This piece is the bed of a robot's traverse carriage; 150 are needed a year. Origin is on its top face, x forward-back, y along the travel.

Below, saddles on four guide blocks centre at x -36 and 62, y -108 and 116, each with four M6 at 35 x 35 mm. A reducer stands on top at (93, -4), with a 70 mm pilot and four M6 on a 90 mm circle. Two idler pins hang below at (39.8, -37) and (39.8, 29), with 15 mm spigots 11.5 mm long. A beam bracket's foot covers x -52 to 125, y 40 to 158, with M8 at x -36, 12, 113 and y 49, 146. Lighter fittings are a deck (M5 at x 142, y -66, 20, 140), hood cleats (M4 near x 97 and 127, y -155 and 166) and a switch post (M4 at x 110, y -69 and -59). The switch's lead comes up through the plate at (100, -64), in a rubber sleeve for a 6.6 mm hole.

The overhanging beam tips it with some 420 N m; the belt pulls up to 1020 N.

Everything on the carriage takes its position from this plate, so I mill it from 6061, with the drive's seats and the dowel holes in one set-up. It measures 212 x 340 mm.

At 20 mm thick it gives the bracket's M8 screws 15 mm or more of thread. The idler spigots are only 11.5 mm long, so a pocket round the drive takes the plate down to 12 mm. A screw and washer can then pull each pin's collar tight.

The guide screws' heads are sunk 10 mm, because the bracket's foot lies over some of them. Two 6 mm dowels locate the bracket and two locate each saddle, so the sideways forces from the belt's pull don't rely on screws in clearance holes. The cut edges are chamfered by 0.4 mm.

The part in build123d (millimetres):

```python
"""Carriage plate."""

import math
from dataclasses import dataclass, replace
from functools import cache
from build123d import *

BEAM_BACK = 90
BEAM_TOP = 507
SEAT_DEEP = 1
TRAVERSE_RAIL_X = (-36, 62)
TRAVERSE_BELT_X = 14
SHEET, PLATE = 2, 3  # the two sheet thicknesses
EDGE_BREAK = 0.4  # on the cut edges of plates that are too large to be tumbled
CARRIAGE = Pos(0, -701, 584)
TABLE = (-62, 150, -166, 174)  # the plate's edges in x and y
TABLE_T, TABLE_MIDDLE, BLOCK_Y = 20, (TABLE[2] + TABLE[3]) / 2, 112
HOOD_SEAM = 150
HOOD_NEAR = -173
HOOD_FAR = 184
COVER_WALL = 2.5
COVER_DRAFT = 1.5
CLEAT_X = 112
CLEAT_H = 18
DECK_FOOT = 136
KICK = Pos(0, -620, 700)
KICK_BOTTOM = -82
CLEVIS_W = 20
WRIST_PIN = 10
LINK_PIN = 6
BELT_PITCH = 10
BELT_BODY = 2
PULLEY_TEETH = 16
PULLEY_R = PULLEY_TEETH * BELT_PITCH / (2 * math.pi)
PULL_LIMIT = 1020  # N; the ten teeth in mesh bear 1275 at rest, and the amplifiers taper the limit with speed, to 820 at 1000 rpm of the pulley
DRIVE_PLATE_T = 12
IDLER_D = 50
IDLER_BITE = 0.2
BEARING_BORE = 15
PITCH = {3: 0.5, 4: 0.7, 5: 0.8, 6: 1, 8: 1.25}
CLEARANCE = {3: 3.4, 4: 4.5, 5: 5.5, 6: 6.6, 8: 9}
COUNTERBORE = {3: 6.5, 4: 8, 5: 10, 6: 11, 8: 15}
LEAD_IN = 0.5
DOWEL_UNDER = 0.02
DOWEL_PLAY = 0.05


@dataclass(frozen=True)
class Guide:
    """A size of profile rail with its ball block."""

    size: int
    rail_w: float
    rail_h: float
    screw: int
    screw_l: int
    hole: float
    sink_d: float
    sink: float
    height: float
    gap: float
    width: float
    length: float
    steel_l: float
    along: float
    across: float
    deep: float
    pitch: float = 60


GUIDE_25 = Guide(25, 23, 22, 6, 25, 7, 11, 9, 40, 5.5, 48, 84, 58, 35, 35, 8)


@dataclass(frozen=True)
class Frame:
    """The standard face of a servo motor and its reducer."""

    flange: int
    pilot: int
    circle: int
    screw: int
    shaft: int
    shaft_l: int


FRAME_80 = Frame(80, 70, 90, 6, 19, 35)


@dataclass(frozen=True)
class Drive:
    """Servo motor, planetary reducer, pulley and two idlers. Its datum is on the belt's side of its plate: z toward the motor, y toward the belt.
    The belt lies offset from the pulley, the idlers span to each side; their wrap takes up whole pitches of belt, within 1 mm."""

    name: str
    frame: Frame
    watts: int
    brake: bool
    ratio: int
    offset: int
    span: float
    motor_l: int
    reducer_l: int
    motor_grams: int
    reducer_grams: int
    turn: int = 0

    @property
    def idlers(self):
        return [(x, self.offset - (IDLER_D + BELT_BODY) / 2 + IDLER_BITE) for x in (-self.span, self.span)]

    @property
    def newtons(self):
        """Rated belt pull at 3000 rpm, through a reducer that passes 90 per cent."""
        return round(self.watts / (100 * math.pi) * self.ratio * 0.9 / PULLEY_R * 1000)

    @property
    def peak(self):
        """Three times that, or the amplifier's limit."""
        return min(3 * self.newtons, PULL_LIMIT)

    def speed(self, rpm):
        return round(rpm / 60 / self.ratio * PULLEY_TEETH * BELT_PITCH)


TRAVERSE_DRIVE = Drive("Traverse", FRAME_80, 750, False, 5, 79, 33, 125, 70, 2500, 2100)
X, Y, Z = Vector(1, 0, 0), Vector(0, 1, 0), Vector(0, 0, 1)
HANGING = (Align.CENTER, Align.CENTER, Align.MAX)
CUT = Mode.SUBTRACT


def facing(at, z, x=None):
    """A place at a point, with its z along a direction."""
    return Plane(origin=at, x_dir=x or (Y if abs(z.X) > 0.9 else X), z_dir=z).location


TRAVERSE_PULLEY = (TRAVERSE_BELT_X + TRAVERSE_DRIVE.offset, -4)
TRAVERSE_DRIVE_AT = facing((*TRAVERSE_PULLEY, -TABLE_T), Z, Y)
SEAT_Z = BEAM_TOP - SEAT_DEEP
PAD_H = CARRIAGE.position.Z - TABLE_T - SEAT_Z - GUIDE_25.height
KICK_IN_CARRIAGE = KICK.position - CARRIAGE.position


def barrel(d, z0, z1, mode=Mode.ADD):
    """A cylinder about z, between two heights."""
    with Locations((0, 0, (z0 + z1) / 2)):
        Cylinder(d / 2, abs(z1 - z0), mode=mode)


def outline(corners):
    """A sketch through corners (u, v), or (u, v, radius) where they are rounded."""
    if sum(a[0] * b[1] - a[1] * b[0] for a, b in zip(corners, [*corners[1:], corners[0]])) < 0:
        corners = corners[::-1]
    with BuildSketch() as sketch:
        Polygon(*[c[:2] for c in corners], align=None)
        for c in corners:
            if len(c) > 2 and c[2]:
                fillet(sketch.vertices().sort_by_distance((c[0], c[1], 0))[0], c[2])
    return sketch.sketch


def rectangle(u0, u1, v0, v1, radius=0):
    return [(u0, v0, radius), (u1, v0, radius), (u1, v1, radius), (u0, v1, radius)]


def across(axis, at):
    """The sketch plane across an axis: (y, z) across x, (x, z) across y, (x, y) across z."""
    return {"x": Plane.YZ.offset(at), "y": Plane.XZ.offset(-at), "z": Plane.XY.offset(at)}[axis]


def prism(axis, start, end, shape, mode=Mode.ADD):
    """Extrudes a sketch, or an outline's corners, along an axis."""
    sketch = outline(shape) if isinstance(shape, list) else shape
    extrude(across(axis, min(start, end)) * sketch, amount=abs(end - start), dir={"x": X, "y": Y, "z": Z}[axis], mode=mode)


def turned(profile, mode=Mode.ADD):
    """Revolves corners (radius, z) about z."""
    revolve(Plane.XZ * outline(profile), Axis.Z, mode=mode)


def break_edges(plate, t, size, welded=()):
    """Chamfers the cut edges of a plate of thickness t, but for those at the heights where it is welded; with a size of 0 it stays as cut."""
    cut, broad = [], []
    for face in plate.faces():
        (cut if face.area < t * face.outer_wire().length / 2 else broad).extend(face.edges())
    if size:
        chamfer([edge for edge in cut if edge in broad and round(edge.center().Z, 2) not in welded], size)


def on_face(way, level, points):
    """Places on the face that looks that way; the points are as for a sketch across that axis."""
    axis = "xyz"[[abs(v) for v in way].index(1)]
    return [facing(across(axis, level).from_local_coords(p), way) for p in points]


def grid(us, vs):
    return [(u, v) for u in us for v in vs]


def pair(middle, pitch):
    return (middle - pitch / 2, middle + pitch / 2)


@dataclass(frozen=True)
class Screws:
    """Screws of one size. Each place is under a head, z outward; grip is the length that they clamp."""

    m: int
    length: int
    grip: float
    places: list
    button: bool = False
    jack: bool = False

    @property
    def names(self):
        """The piece's name, and what it is sold as."""
        kind = ("Button screw", "ISO7380") if self.button else ("Jack screw", "ISO4017") if self.jack else ("Screw", "ISO4762")
        return [f"{word} M{self.m}x{self.length}" for word in kind]

    def at(self, *datums):
        return replace(self, places=[d * p for d in datums for p in self.places])

    def seen_from(self, datum):
        return self.at(datum.inverse())


def holes(places, d, depth):
    with Locations(*places):
        Cylinder(d / 2, depth, align=HANGING, mode=CUT)


def clearance_holes(screws, sink=0):
    """Through what the screws clamp; counterbored, if the heads are sunk."""
    with Locations(*screws.places):
        barrel(CLEARANCE[screws.m], -screws.grip, 0, CUT)
        if sink:
            barrel(COUNTERBORE[screws.m], 0, sink, CUT)


@cache
def blind_thread(m, depth):
    """What tap and drill take out."""
    core, drilled = (m - PITCH[m]) / 2, depth + math.ceil(2 * PITCH[m])
    with BuildPart() as hole:
        turned([(0, 0), (m / 2, 0), (m / 2, -depth), (core, -depth), (core, -drilled), (0, -drilled - core * math.tan(math.radians(31)))])
    return hole.part


def tapped_holes(screws, through=0):
    """In what the screws go into: through a wall, or blind."""
    with Locations(*[p * Pos(0, 0, -screws.grip) for p in screws.places]):
        if through:
            barrel(screws.m, -through, 0, CUT)
        else:
            add(blind_thread(screws.m, math.ceil(screws.length - screws.grip + 1.5 * PITCH[screws.m])), mode=CUT)


def seat(places, d, depth):
    """A reamed or bored hole with a lead-in."""
    with Locations(*places):
        barrel(d, -depth, 0, CUT)
        Cone(d / 2, d / 2 + LEAD_IN, LEAD_IN, align=HANGING, mode=CUT)


DOWELS = {"Bracket dowel": (6, 30), "Plate dowel": (6, 20), "Anchor dowel": (6, 12), "Beam dowel": (8, 20), "Wrist pin": (WRIST_PIN, 60), "Crank pin": (LINK_PIN, 36), "Clevis pin": (LINK_PIN, CLEVIS_W)}


@dataclass(frozen=True)
class Dowels:
    """Dowels of one size. Each place is on the joint's face, z out of the piece that they are pressed deep into."""

    name: str
    deep: float
    places: list

    def at(self, *datums):
        return Dowels(self.name, self.deep, [d * p for d in datums for p in self.places])


@cache
def blind_seat(d, depth):
    """What reamer and drill take out."""
    r, core = d / 2, round(d - 0.2, 1) / 2
    with BuildPart() as hole:
        turned([(0, 0), (r + LEAD_IN, 0), (r, -LEAD_IN), (r, -depth), (core, -depth), (core, -depth - 1), (0, -depth - 1 - core * math.tan(math.radians(20)))])
    return hole.part


def dowel_holes(dowels, through=0, slip=False):
    """In the piece that they are pressed into, or in the one that slips on: through a wall, or blind."""
    d, length = DOWELS[dowels.name]
    places, d, depth = ([p * Rot(180, 0, 0) for p in dowels.places], d + DOWEL_PLAY, length - dowels.deep) if slip else (dowels.places, d - DOWEL_UNDER, dowels.deep)
    if through:
        seat(places, d, through)
    else:
        with Locations(*places):
            add(blind_seat(d, depth + 0.5), mode=CUT)


def block_screws(guide, length, grip):
    return Screws(guide.screw, length, grip, [Pos(x, y, guide.height + grip) for x, y in grid(sorted({*pair(0, guide.along)}), pair(0, guide.across))])


def corner_holes(frame):
    return grid(*[pair(0, frame.circle / math.sqrt(2))] * 2)


def reducer_screws(drive):
    return Screws(drive.frame.screw, 20, DRIVE_PLATE_T, on_face(-Z, 0, corner_holes(drive.frame)), button=True)


def drive_holes(drive, at):
    """In the plate that carries a drive: the reducer's pilot and screws, and the idler pins."""
    seat([at * Pos(0, 0, DRIVE_PLATE_T)], drive.frame.pilot, DRIVE_PLATE_T)
    clearance_holes(reducer_screws(drive).at(at))
    seat([at * p for p in on_face(-Z, 0, drive.idlers)], BEARING_BORE, DRIVE_PLATE_T)


TRAVERSE_BLOCKS = [facing((x, y, SEAT_Z - CARRIAGE.position.Z), Z, Y) for x, y in grid(TRAVERSE_RAIL_X, pair(TABLE_MIDDLE, 2 * BLOCK_Y))]
PAD_SCREWS = block_screws(GUIDE_25, 35, 28)
RAILS_MIDDLE, RAILS_APART = sum(TRAVERSE_RAIL_X) / 2, TRAVERSE_RAIL_X[1] - TRAVERSE_RAIL_X[0]
SADDLES = [facing((RAILS_MIDDLE, TABLE_MIDDLE + way * BLOCK_Y, SEAT_Z - CARRIAGE.position.Z), Z, Y * way) for way in (-1, 1)]
SADDLE_BLOCKS = [Pos(0, y, 0) for y in pair(0, RAILS_APART)]
SADDLE_DOWELS = Dowels("Bracket dowel", 15, [p * Pos(0, 0, GUIDE_25.height + PAD_H) * Rot(180, 0, 0) for p in SADDLE_BLOCKS])
FOOT_H = KICK_IN_CARRIAGE.Z + KICK_BOTTOM
FOOT_NEAR = 40
FOOT_FAR = 158
BRACKET_BOLT_X = (-36, 12, 113)
FOOT_NEAR_SCREWS = Screws(8, 50, FOOT_H, on_face(Z, FOOT_H, [(x, FOOT_NEAR + 9) for x in BRACKET_BOLT_X]))
FOOT_FAR_SCREWS = Screws(8, 40, FOOT_H - 9, on_face(Z, FOOT_H - 9, [(x, FOOT_FAR - 12) for x in BRACKET_BOLT_X]))
FOOT_DOWELS = Dowels("Bracket dowel", 15, on_face(Z, 0, [(-12, FOOT_NEAR + 9), (35, FOOT_FAR - 12)]))
DRAFT = math.tan(math.radians(COVER_DRAFT))
CLEATS = [Pos(CLEAT_X, y + s * (COVER_WALL + DRAFT * (HOOD_SEAM - CLEAT_X)), 0) * Rot(0, 0, turn - s * COVER_DRAFT) for y, s, turn in ((HOOD_NEAR, 1, 0), (HOOD_FAR, -1, 180))]
CLEAT_SCREWS = Screws(4, 25, CLEAT_H, on_face(Z, CLEAT_H, [(x, 14) for x in pair(0, 30)]))
DECK_SCREWS = Screws(5, 12, SHEET, on_face(Z, SHEET, [(DECK_FOOT + 6, y) for y in (-66, 20, 140)]))
ZONE_Y = -64
ZONE_POST = (BEAM_BACK + PLATE + 11, BEAM_BACK + PLATE + 23, *pair(ZONE_Y, 18))  # its edges in x and y
ZONE_POST_SCREWS = Screws(4, 30, TABLE_T, on_face(Z, 0, grid([ZONE_POST[0] + 6], pair(ZONE_Y, 10))))
ZONE_LEAD = Pos(ZONE_POST[0] - 4, ZONE_Y, 0)

with BuildPart() as plate:
    prism("z", -TABLE_T, 0, rectangle(*TABLE, 3))
    break_edges(plate, TABLE_T, EDGE_BREAK)
    prism("z", DRIVE_PLATE_T - TABLE_T, 0, rectangle(18, TRAVERSE_PULLEY[0] + 43, *pair(TRAVERSE_PULLEY[1], 94), 8), CUT)
    drive_holes(TRAVERSE_DRIVE, TRAVERSE_DRIVE_AT)
    clearance_holes(PAD_SCREWS.at(*TRAVERSE_BLOCKS), sink=TABLE_T)
    clearance_holes(ZONE_POST_SCREWS)
    holes([ZONE_LEAD], 6.6, TABLE_T)  # for the zone switch's lead
    for screws in (FOOT_NEAR_SCREWS, FOOT_FAR_SCREWS, DECK_SCREWS):
        tapped_holes(screws, through=TABLE_T)
    tapped_holes(CLEAT_SCREWS.at(*CLEATS))
    for dowels in (FOOT_DOWELS, SADDLE_DOWELS.at(*SADDLES)):
        dowel_holes(dowels, through=TABLE_T)

result = plate.part
```
